This is the housing of a small air-driven rotary actuator: two pistons drive a rack, which turns a cross shaft. We need 10,000 a year.

Datum: the centre, with X along the cylinder, Y along the shaft (output at +Y) and Z up.
- Cylinder for 30 mm pistons with lip seals, 30.7 mm across when free; covers close it at X = ±40, each with four M4 screws on a 29 mm square
- Air to 1 MPa, proof 1.5 MPa
- Rear bearing 16 × 5 mm, inner face at Y = −13.5, fitted from the front
- Front retainer: 38 × 25 mm flange with round ends, long in Z, 2.5 thick, below the mounting face; 22 mm spigot; two M3 screws 30 apart in Z
- Mounting faces at Y = ±20.5, each with four M5 on a 29 mm square
- Two M4 stop screws from below at X = ±7.25, Y = 11, with lock nuts under the surface; they catch a stopper on the shaft, which lies at Y = 7.5 to 15 and reaches 10.2 mm from the shaft's axis
- On top, four M2.5 screws, 21 × 16 mm apart
- At most 250 g

Everything lies round one straight bore, so I start from a square aluminium extrusion, 41 × 41 mm and sawn to 80. It leaves 5.5 mm of wall beside the bore and weighs at most 210 g before its holes. The bore is honed for the seals, then hard anodised and polished. Its mouths open at 30 degrees to 30.9 mm, wider than the free lips, so the seals aren't cut on entry.

The shaft's openings are machined in line from the front: a 22 mm opening for the retainer, then a 15.99 mm seat that grips the rear bearing. A 2 mm wall remains behind it, relieved so that it touches only the outer ring.

The retainer's recess is 2.8 mm deep, which puts the 2.5 mm flange 0.3 below the mounting face. Pockets of 11 mm take the lock nuts and a box spanner. The M5 holes have 7.2 mm of thread and stop about 2 mm short of the bore.

The part in CadQuery (millimetres):

```python
"""Body. X along the bore, Y along the shaft."""

import math
import cadquery as cq

BORE = 30
PITCH = {2.5: 0.45, 3: 0.5, 4: 0.7, 5: 0.8}
DRILL_POINT = 140
LEAD_IN, EDGE_BREAK = 0.3, 0.2
BODY_L, SIDE, BODY_R = 80, 41, 3
BORE_LEAD, BORE_LEAD_ANGLE = 0.8, 30  # wider than the seals' free lips
MOUNT_M, MOUNT_SQUARE = 5, 29
MOUNT_TAP, MOUNT_DRILL = 7.2, 8.5  # 6 of full thread
SHAFT_HOLE = 9
REAR_WALL = 2  # behind the rear bearing
REAR_BEARING_D = 16
REAR_SEAT_D = REAR_BEARING_D - 0.01  # 16 M7, tight
REAR_RELIEF_D = 13
RELIEF_DEPTH = 0.3
REAR_SEAT_Y = -SIDE / 2 + REAR_WALL
REAR_SEAT_L = 5.6  # to the foot of its lead-in
COVER_M, COVER_SQUARE = 4, 29
COVER_TAP = 9
COVER_DRILL = 11
RAIL_SPACING, RAIL_SCREW_SPACING = 16, 21
RAIL_M = 2.5
RAIL_TAP = 5
RAIL_DRILL = 5.7
STOP_M = 4
STOP_SCREW_SPACING = 14.5
STOP_Y = 11
STOP_TAP = 14.5  # through the wall
NUT_POCKET_D, NUT_POCKET_DEPTH = 11, 3.2  # takes a box spanner; nut and screw stay under the face
FLANGE_L, FLANGE_W, FLANGE_T = 38, 25, 2.5
FLANGE_PLAY = 0.3
RECESS_DEPTH = FLANGE_T + 0.3  # the cast flange stays under the mounting face
FLANGE_Y = SIDE / 2 - RECESS_DEPTH
OPENING_D = 22  # the stopper turns in it
RETAINER_M = 3
RETAINER_SCREW_SPACING = 30
RETAINER_TAP, RETAINER_DRILL = 6.4, 7.2


def tan(degrees):
    return math.tan(math.radians(degrees))


def point_length(d):
    return d / 2 / tan(DRILL_POINT / 2)


def turned(*outline):
    """A solid of revolution about Z from (radius, z) corners."""
    return cq.Workplane("XZ").polyline(outline).close().revolve(360, (0, 0, 0), (0, 1, 0)).val()


def tapped(m, thread, depth):
    """A blind tapped hole down from z = 0, with the tap drill's hole below the thread."""
    core = m - PITCH[m]
    return turned((0, 0), (0, -depth - point_length(core)), (core / 2, -depth), (core / 2, -thread), (m / 2, -thread), (m / 2, 0))


def countersink(d):
    """A 90 degree cone down from z = 0."""
    return turned((0, 0), (0, -d / 2), (d / 2, 0))


front = cq.Plane((0, SIDE / 2, 0), (1, 0, 0), (0, 1, 0))
rear = cq.Plane((0, -SIDE / 2, 0), (1, 0, 0), (0, -1, 0))
ends = [cq.Plane((s * BODY_L / 2, 0, 0), (0, s, 0), (s, 0, 0)) for s in (1, -1)]
seat = REAR_SEAT_Y - FLANGE_Y
mouth = seat + REAR_SEAT_L

body = (
    cq.Workplane("XY")
    .box(BODY_L, SIDE, SIDE)
    .edges("|X").fillet(BODY_R)
    .faces("|X").edges().chamfer(EDGE_BREAK)
    .cut(cq.Workplane("YZ").circle(BORE / 2).extrude(BODY_L / 2, both=True))
)

bore_lead = turned((0, 0), (0, -BORE_LEAD), (BORE / 2, -BORE_LEAD), (BORE / 2 + BORE_LEAD * tan(BORE_LEAD_ANGLE), 0))
cover_hole = tapped(COVER_M, COVER_TAP, COVER_DRILL)
for end in ends:
    body = body.cut(cq.Workplane(end).eachpoint(bore_lead, True))
    body = body.cut(cq.Workplane(end).rarray(COVER_SQUARE, COVER_SQUARE, 2, 2).eachpoint(cover_hole, True))

# mounting holes
for side in (rear, front):
    for tool in (tapped(MOUNT_M, MOUNT_TAP, MOUNT_DRILL), countersink(MOUNT_M + 2 * EDGE_BREAK)):
        body = body.cut(cq.Workplane(side).rarray(MOUNT_SQUARE, MOUNT_SQUARE, 2, 2).eachpoint(tool, True))

body = body.cut(cq.Workplane(rear).eachpoint(countersink(SHAFT_HOLE + 2 * EDGE_BREAK), True))

# the retainer lies in this recess
body = body.cut(
    cq.Workplane(front)
    .slot2D(FLANGE_L + 2 * FLANGE_PLAY, FLANGE_W + 2 * FLANGE_PLAY, 90)
    .extrude(-RECESS_DEPTH)
)

# retainer's opening and rear bearing seat, in line
floor = cq.Plane((0, FLANGE_Y, 0), (1, 0, 0), (0, 1, 0))
opening = turned(
    (0, 0), (0, seat - REAR_WALL), (SHAFT_HOLE / 2, seat - REAR_WALL), (SHAFT_HOLE / 2, seat - RELIEF_DEPTH),
    (REAR_RELIEF_D / 2, seat - RELIEF_DEPTH), (REAR_RELIEF_D / 2, seat), (REAR_SEAT_D / 2, seat), (REAR_SEAT_D / 2, mouth),
    (OPENING_D / 2, mouth + (OPENING_D - REAR_SEAT_D) / 2), (OPENING_D / 2, -LEAD_IN), (OPENING_D / 2 + LEAD_IN, 0),
)
body = body.cut(cq.Workplane(floor).eachpoint(opening, True))
body = body.cut(
    cq.Workplane(floor)
    .pushPoints([(0, -RETAINER_SCREW_SPACING / 2), (0, RETAINER_SCREW_SPACING / 2)])
    .eachpoint(tapped(RETAINER_M, RETAINER_TAP, RETAINER_DRILL), True)
)

body = body.cut(
    cq.Workplane("XY", origin=(0, 0, SIDE / 2))
    .rarray(RAIL_SCREW_SPACING, RAIL_SPACING, 2, 2)
    .eachpoint(tapped(RAIL_M, RAIL_TAP, RAIL_DRILL), True)
)

# stop screws and their lock nuts
body = (
    body.copyWorkplane(cq.Workplane(cq.Plane((0, STOP_Y, -SIDE / 2), (1, 0, 0), (0, 0, -1))))
    .pushPoints([(-STOP_SCREW_SPACING / 2, 0), (STOP_SCREW_SPACING / 2, 0)])
    .cboreHole(STOP_M, NUT_POCKET_D, NUT_POCKET_DEPTH, STOP_TAP)
)

result = body
```
